This body joins a tool changer's shaft to two steel claws. Origin: shaft centre on the front face; X along the arm, Z along the shaft. All but the rating plate repeats after a half turn.
- Shaft 40 mm, gripped by a locking sleeve 53 × 35 mm with a 58 × 3 mm spacer under its flange.
- Claw tang 14.92 mm thick, mid-plane Z −21, below Y −6, from X 70 outward. M8 screws (123.5, −17.5), (164, −41); 8 mm dowels (92.5, −41), (164, −17.5).
- Plunger along X at Y 18, Z −21: bushes 25 × 20 from X 148 and 23 × 20 from X 96, wiper 28 × 5 up to X 173, spring seat X 72, 8 mm stop pin (136.5, 7.9).
- Lock pin along Z at (51.5, 18): bushes 27 × 15 from Z −16.5 and 10 × 7.5 from Z −34, rear wiper 14 × 3.5; spring cup in front, on M5 screws (45.6, 35), (57.4, 1).
- Breather plug 6 × 6 mm, porous bronze, pressed into the long edge Y 50 at X 76, Z −21.
- Rating plate 60 × 40 mm on the front, centred on (110, 11.5), held by four 2 mm grooved pins.
- Machine spindle's face: Z −39.
- 65 N m; 1.2 kN outward per claw. Coolant. Light. 300 a year.

The body has to be light and hold many bores true to each other, so it is milled from 7075-T6 plate and anodised. At 300 a year a casting tool would not pay. Hub, lock and dowel bores and both claw slots are cut in one set-up.

It is 346 × 100 × 38 mm, which leaves 1 mm to the spindle's face. A disc cutter of 62.5 mm radius makes each 15 mm slot, 44 mm deep. The claw screws pass the front cheek and thread into the 9.5 mm rear one.

The hub seat is 35.5 mm deep, so the sleeve cannot bottom. A 40.2 mm lip behind it clears the shaft and keeps chips out. The plunger bore steps down from the end face, so every seat is reached from one side. Its wiper seat leaves 3 mm of wall at the back and 10 mm to the claw slot. A 6 mm breather hole in the long edge, with a porous plug pressed in against coolant and chips, lets plunger and lock pin move air without drawing coolant past their wipers.

CAD program (CadQuery, mm):

```python
"""Body."""

from math import atan2, degrees, sqrt
import cadquery as cq

LEAD_IN, SMALL_LEAD_IN = 0.5, 0.3
PITCH = {3: 0.5, 5: 0.8, 6: 1, 8: 1.25}
CLEAR = {3: 3.4, 5: 5.5, 6: 6.6, 8: 9}
SHAFT_D = 40  # the drive's plain shaft, 40 h6
GRIP_Z = -21  # middle plane of claws and plungers
BODY_L, BODY_W, BODY_T = 346, 100, 38  # the back clears the spindle's face by 1: on ISO 12164 HSK-A63 that lies 18 from the groove
END_X, EDGE_Y = BODY_L / 2, BODY_W / 2
BODY_BEVEL = 16
BODY_EDGE = 0.7
STEP_X, STEP_DEPTH = 144, 3
GAUGE_X, GAUGE_Y = 79, 37.5  # four empty M5 holes
GAUGE_M = 5
BLIND_THREAD, BLIND_DRILL = 9.5, 11.9  # all M5 holes; the drill's point stays clear of the claw slot
HUB_BORE_D, HUB_BORE_DEPTH = 53, 35.5  # H8 seat of a 40 x 53 locking assembly
HUB_RECESS_D, HUB_RECESS_DEPTH = 60, 2.5
LIP_D = SHAFT_D + 0.2
SLOT_W, SLOT_FLOOR_Y = 15, -6
SLOT_R, SLOT_CENTRE_X = 62.5, 130  # run-out of the disc cutter
SLOT_CENTRE_Y = SLOT_FLOOR_Y - SLOT_R
SLOT_END_X = SLOT_CENTRE_X - sqrt(SLOT_R**2 - (EDGE_Y + SLOT_CENTRE_Y) ** 2)
SLOT_MOUTH_R, SLOT_MOUTH_DEPTH = 1, 0.9  # the lead-in round the slot's mouth
CLAW_M = 8
INNER_SCREW, OUTER_SCREW = (123.5, -17.5), (164, -41)
CLAW_CBORE_D, CLAW_SEAT_Z = 15, -8
DOWELS = [(92.5, OUTER_SCREW[1]), (OUTER_SCREW[0], INNER_SCREW[1])]
DOWEL_D = 8
DOWEL_DRILL = DOWEL_D - 0.2
DOWEL_TIGHT = DOWEL_D - 0.03
PLUNGER_Y = 18
PLUNGER_TRAVEL = 7  # a holder needs 5 to pass the nose
JOURNAL_D = 20
PLUNGER_BACK = -77
POCKET_D = 16
STOP_X = 136.5
STOP_REAM, STOP_DRILL = 31, 32  # depths from the back
NOTCH_FLOOR, NOTCH_PLAY = 6, 0.1
STOP_Y = PLUNGER_Y - NOTCH_FLOOR - NOTCH_PLAY - DOWEL_D / 2
WIPER_D = 28
WIPER_L = 5
BUSH_D, REAR_BUSH_D, BUSH_L = 25, 23, 20
BUSH_X, REAR_BUSH_X = END_X - WIPER_L - BUSH_L, END_X + PLUNGER_BACK
SHANK_ROOM_D, JOURNAL_ROOM_D = REAR_BUSH_D + 2 * SMALL_LEAD_IN, JOURNAL_D + 1
JOURNAL_ROOM_X = REAR_BUSH_X - PLUNGER_TRAVEL - 1
SPRING_SEAT_X, FUNNEL_L = 72, 1.5  # a drill's point leads the spring into its seat
BREATHER_X, BREATHER_D = 76, 6  # in the long edge: plunger and lock pin breathe here, not through their wipers
BREATHER_DEPTH = 12
AIRWAY_D = 3
BREATHER_DRILL, BREATHER_REAM = BREATHER_D - 0.2, BREATHER_DEPTH - 0.5  # drill size and reamed depth
LOCK_X = 51.5
LOCK_Z = -26.5  # on its stop
LOCK_D = 24
LOCK_BUSH_D = 27
LOCK_BUSH_Z = -16.5
FEELER_BUSH_D = 10
FEELER_FLANGE_T = 1
LOCK_ROOM_D, LOCK_FLOOR_Z = LOCK_D + 1, LOCK_Z - FEELER_FLANGE_T
LOCK_WIPER_D = 14
LOCK_WIPER_L = 3.5
ROD_HOLE_D = 10
CUP_M = 5
CUP_SCREW_R = 18
CUP_ANGLE = degrees(atan2(PLUNGER_Y, LOCK_X))
PLATE_AT = (110, 11.5)
PLATE_L = 60
PLATE_W = 40
STUD_D = 2
STUD_INSET = 3.5
STUD_DRILL = 5.5
CUP_PLACE = cq.Location((LOCK_X, PLUNGER_Y, 0), (0, 0, 1), CUP_ANGLE)
CUP_HOLES = [(0, CUP_SCREW_R, 0), (0, -CUP_SCREW_R, 0)]
CUP_SCREWS = [(CUP_PLACE * cq.Location(hole)).toTuple()[0][:2] for hole in CUP_HOLES]
GAUGE_HOLES = [(GAUGE_X, GAUGE_Y), (GAUGE_X, -GAUGE_Y)]
PLATE_HOLES = [(i * (PLATE_L / 2 - STUD_INSET), j * (PLATE_W / 2 - STUD_INSET)) for i, j in ((-1, -1), (1, -1), (1, 1), (-1, 1))]
STUDS = [(PLATE_AT[0] + x, PLATE_AT[1] + y) for x, y in PLATE_HOLES]
FRONT = cq.Workplane("XY")
BACK = cq.Workplane(cq.Plane((0, 0, -BODY_T), (1, 0, 0), (0, 0, -1)))  # its y runs against the body's


def both(points):
    """The points of one end, and their twins at the other."""
    return [*points, *[(-x, -y) for x, y in points]]


def turned(points, axis=(0, 1, 0)):
    """Revolves a half section: (radius, z) about Z, or (x, radius) about X."""
    return cq.Workplane("XZ").polyline(points).close().revolve(360, (0, 0, 0), axis)


def plunger_bore():
    """Rod hole, spring seat, both bush seats and the wiper seat, about X."""
    rear_mouth, wiper_floor = REAR_BUSH_X + BUSH_L, END_X - WIPER_L
    return turned([(LOCK_X, 0), (LOCK_X, ROD_HOLE_D / 2), (SPRING_SEAT_X, ROD_HOLE_D / 2), (SPRING_SEAT_X, POCKET_D / 2),
                   (JOURNAL_ROOM_X - FUNNEL_L, POCKET_D / 2), (JOURNAL_ROOM_X, JOURNAL_ROOM_D / 2), (REAR_BUSH_X, JOURNAL_ROOM_D / 2),
                   (REAR_BUSH_X, REAR_BUSH_D / 2), (rear_mouth, REAR_BUSH_D / 2), (rear_mouth + SMALL_LEAD_IN, SHANK_ROOM_D / 2),
                   (BUSH_X, SHANK_ROOM_D / 2), (BUSH_X, BUSH_D / 2), (wiper_floor - LEAD_IN, BUSH_D / 2),
                   (wiper_floor, BUSH_D / 2 + LEAD_IN), (wiper_floor, WIPER_D / 2),
                   (END_X - LEAD_IN, WIPER_D / 2), (END_X, WIPER_D / 2 + LEAD_IN), (END_X, 0)], (1, 0, 0))


def claw_slot():
    slot = (
        cq.Workplane("XY", origin=(END_X, SLOT_CENTRE_Y, GRIP_Z))
        .slot2D(2 * (END_X - SLOT_CENTRE_X) + 2 * SLOT_R, 2 * SLOT_R)
        .extrude(SLOT_W / 2, both=True)
    )

    # Lead-in for the tang
    outline = cq.Sketch().rect(END_X, SLOT_W + 2 * LEAD_IN).vertices().fillet(SLOT_MOUTH_R)
    lead_in = (
        cq.Workplane(cq.Plane((SLOT_END_X - LEAD_IN + END_X / 2, -EDGE_Y, GRIP_Z), (1, 0, 0), (0, 1, 0)))
        .placeSketch(outline)
        .extrude(SLOT_MOUTH_DEPTH, taper=45)
    )
    return slot.union(lead_in)


def breather():
    """Reamed seat, drilled end and airway, down from the origin."""
    airway_end = PLUNGER_Y - EDGE_Y
    return turned([(0, 0), (BREATHER_D / 2 + SMALL_LEAD_IN, 0), (BREATHER_D / 2, -SMALL_LEAD_IN), (BREATHER_D / 2, -BREATHER_REAM),
                   (BREATHER_DRILL / 2, -BREATHER_REAM), (BREATHER_DRILL / 2, -BREATHER_DEPTH), (AIRWAY_D / 2, -BREATHER_DEPTH),
                   (AIRWAY_D / 2, airway_end), (0, airway_end)])


def mouth(d):
    """The outer diameter of a hole's lead-in."""
    return d + 2 * LEAD_IN


body = (
    cq.Workplane("XY")
    .polyline(both([(END_X, -EDGE_Y), (END_X, EDGE_Y - BODY_BEVEL), (END_X - BODY_BEVEL, EDGE_Y)]))
    .close()
    .extrude(-BODY_T)
    .pushPoints(both([(END_X, 0)]))
    .rect(2 * (END_X - STEP_X), BODY_W)
    .cutBlind(-STEP_DEPTH)
    .edges("<Z or >Z")
    .chamfer(BODY_EDGE)
)

# Hub seat; the lip at the back clears the shaft and keeps chips out
body = body.cut(
    turned([(0, 0), (HUB_RECESS_D / 2 + LEAD_IN, 0), (HUB_RECESS_D / 2, -LEAD_IN), (HUB_RECESS_D / 2, -HUB_RECESS_DEPTH),
            (HUB_BORE_D / 2 + LEAD_IN, -HUB_RECESS_DEPTH), (HUB_BORE_D / 2, -HUB_RECESS_DEPTH - LEAD_IN),
            (HUB_BORE_D / 2, -HUB_BORE_DEPTH), (LIP_D / 2, -HUB_BORE_DEPTH), (LIP_D / 2, LEAD_IN - BODY_T),
            (LIP_D / 2 + LEAD_IN, -BODY_T), (0, -BODY_T)])
)

# Claw slots and plunger bores; breathers, in the long edges
for tool in (
    claw_slot(),
    plunger_bore().translate((0, PLUNGER_Y, GRIP_Z)),
    breather().rotate((0, 0, 0), (1, 0, 0), -90).translate((BREATHER_X, EDGE_Y, GRIP_Z)),
):
    body = body.cut(tool).cut(tool.rotate((0, 0, 0), (0, 0, 1), 180))

# Stop pins, from the back
stops = both([(STOP_X, -STOP_Y)])
body = (
    body.copyWorkplane(BACK)
    .pushPoints(stops)
    .cskHole(DOWEL_TIGHT, mouth(DOWEL_D), 90, STOP_REAM)
    .pushPoints(stops)
    .hole(DOWEL_DRILL, STOP_DRILL)
)

# The claw screws pass the front cheek and are tapped in the rear one
claw_screws = both([INNER_SCREW, OUTER_SCREW])
body = (
    body.copyWorkplane(FRONT)
    .pushPoints(claw_screws)
    .cboreHole(CLEAR[CLAW_M], CLAW_CBORE_D, -CLAW_SEAT_Z, -GRIP_Z)
    .pushPoints(claw_screws)
    .hole(CLAW_M)
)
for dowel, z in zip(DOWELS, (0, -STEP_DEPTH)):
    body = (
        body.copyWorkplane(cq.Workplane("XY", origin=(0, 0, z)))
        .pushPoints(both([dowel]))
        .cskHole(DOWEL_TIGHT, mouth(DOWEL_D), 90)
    )

# Lock bores: the bushes' seats from the front, the wiper's from the back
locks = both([(LOCK_X, PLUNGER_Y)])
body = (
    body.copyWorkplane(FRONT)
    .pushPoints(locks)
    .cskHole(LOCK_BUSH_D, mouth(LOCK_BUSH_D), 90, -LOCK_BUSH_Z)
    .pushPoints(locks)
    .hole(LOCK_ROOM_D, -LOCK_FLOOR_Z)
    .copyWorkplane(cq.Workplane("XY", origin=(0, 0, LOCK_FLOOR_Z)))
    .pushPoints(locks)
    .cskHole(FEELER_BUSH_D, mouth(FEELER_BUSH_D), 90)
    .copyWorkplane(BACK)
    .pushPoints(both([(LOCK_X, -PLUNGER_Y)]))
    .cskHole(LOCK_WIPER_D, mouth(LOCK_WIPER_D), 90, LOCK_WIPER_L)
)

# Blind holes in the front
body = (
    body.copyWorkplane(FRONT)
    .pushPoints(both(CUP_SCREWS))
    .hole(CUP_M, BLIND_THREAD)
    .pushPoints(both(CUP_SCREWS))
    .hole(CUP_M - PITCH[CUP_M], BLIND_DRILL)
    .pushPoints(both(GAUGE_HOLES))
    .cskHole(GAUGE_M, mouth(GAUGE_M), 90, BLIND_THREAD)
    .pushPoints(both(GAUGE_HOLES))
    .hole(GAUGE_M - PITCH[GAUGE_M], BLIND_DRILL)
    .pushPoints(STUDS)
    .hole(STUD_D, STUD_DRILL)
)

result = body
```
